Two of these legs hold the nose of a quadcopter's camera pod; one part must fit left and right. Datum: the fixing bolt's axis at the sole.

- The leg stands in a groove 5.2 mm wide. It keeps its full width to 2.5 mm forward of the bolt axis, and 3.5 mm back to an open end.
- An M3 bolt comes up from below and ends 6.8 mm above the sole.
- An M3 screw passes crosswise through the leg, 9.7 mm forward and 12.7 mm up, between two faces 5.15 mm apart.
- The hood above comes to rest on the leg round that screw, in a hollow seat of 2.6 mm radius.
- A hand on the pod brings up to 140 N up or down at the cross screw, with 40 N sideways.
- 2,000 a year.

The cross screw sits well forward of the bolt, so the leg rises from its sole and then leans to the nose. It is cut as one profile 5.1 mm wide, which fits both the groove and the gap above. Being symmetrical, it serves both sides.

A round eye of 2.5 mm radius fits the hood's seat and leaves 0.9 mm of wall round a 3.2 mm hole.

Bending is worst where the leg leaves the knee, about 8.5 mm from the load. If I count only the strips beside the bolt's thread, 2.1 mm wide together and 4.4 mm deep, 140 N gives about 175 MPa, and the sideways load adds some 25. I allow 165 in 6061, so it is milled from 7075 and anodised.

The M3 thread is 8 mm deep for 6.8 mm of bolt. The tapping drill goes on to 11.5 mm and runs out through the slope, so chips can leave.

CAD program (CadQuery, mm):

```python
"""Foot, drawn from the side: X runs toward the tail, Y up, and Z across from the middle of its width.

The bolt's axis is at X = -25 and the sole at Y = 9.2.
"""

import math
import cadquery as cq

BOTTOM_T = 4
ARM_T = 4
CLAMP_T = 2
M3, M3_PITCH, M3_CLEAR = 3, 0.5, 3.2
MOUTH_D = M3_CLEAR  # a tapped mouth in a clamped face is no wider than the hole that faces it
EDGE_BREAK = 0.2
GROOVE_DEPTH = 0.8  # the leg stands in a groove that keeps it from turning on its bolt
LINK_W = 5.1
EYE_R = 2.5
POST_Y, POST_D = 25, 5
FOOT_HEEL, FOOT_KNEE_Z = (-21.8, 15.5), 14.5
KNEE_R = 5
FOOT_HOLE_L = 11.5
THREAD_L = 8  # from the sole
CROWN, CROWN_R, NOSE_R = (-28.7, 37.9), 19, 16
NOSE_ANGLE = 160
CHIN_ANGLE = 233
CHIN_L = 7.7
PANEL_H = 2


def step(point, length, angle):
    """The point that lies length away from point, at that angle."""
    return (point[0] + length * math.cos(math.radians(angle)), point[1] + length * math.sin(math.radians(angle)))


def tangent_point(centre, radius, point, side):
    """Where a line from point touches the circle."""
    toward = math.degrees(math.atan2(point[1] - centre[1], point[0] - centre[0]))
    return step(centre, radius, toward + side * math.degrees(math.acos(radius / math.dist(centre, point))))


def on_chin(length, height):
    """A point along the hood's chin, at that height over its edge line."""
    return step(step(NOSE, NOSE_R + height, CHIN_ANGLE), length, CHIN_ANGLE + 90)


ARM_Z = BOTTOM_T
CLAMP_Z = ARM_Z + ARM_T
POD_Z = CLAMP_Z + CLAMP_T
SOLE_Z = POD_Z - GROOVE_DEPTH
NOSE = step(CROWN, CROWN_R - NOSE_R, NOSE_ANGLE)
NOSE_PIVOT = on_chin(CHIN_L, PANEL_H - EYE_R)


def link_blank():
    """The leg as its outline leaves it, with its edges broken."""
    knee = (-POST_Y - POST_D / 2, FOOT_KNEE_Z)
    return (
        cq.Workplane("XY")
        .moveTo(knee[0], SOLE_Z)
        .lineTo(FOOT_HEEL[0], SOLE_Z)
        .lineTo(*FOOT_HEEL)
        .lineTo(*tangent_point(NOSE_PIVOT, EYE_R, FOOT_HEEL, 1))
        .threePointArc(step(NOSE_PIVOT, EYE_R, 150), tangent_point(NOSE_PIVOT, EYE_R, knee, -1))
        .lineTo(*knee)
        .close()
        .extrude(LINK_W / 2, both=True)
        .edges(cq.selectors.NearestToPointSelector((*FOOT_HEEL, 0)))
        .fillet(KNEE_R)
        .edges(cq.selectors.NearestToPointSelector((*knee, 0)))
        .fillet(KNEE_R)
        .faces("|Z")
        .edges()
        .chamfer(EDGE_BREAK)
    )


bolt = (-POST_Y, SOLE_Z, 0)
result = (
    link_blank()
    .faces(">Z")
    .workplane(origin=(*NOSE_PIVOT, 0))
    .hole(M3_CLEAR)
    .faces("<Y")
    .workplane(origin=bolt)
    .hole(M3 - M3_PITCH, FOOT_HOLE_L)
    .faces("<Y")
    .workplane(origin=bolt)
    .cskHole(M3, MOUTH_D, 90, THREAD_L)
)
```
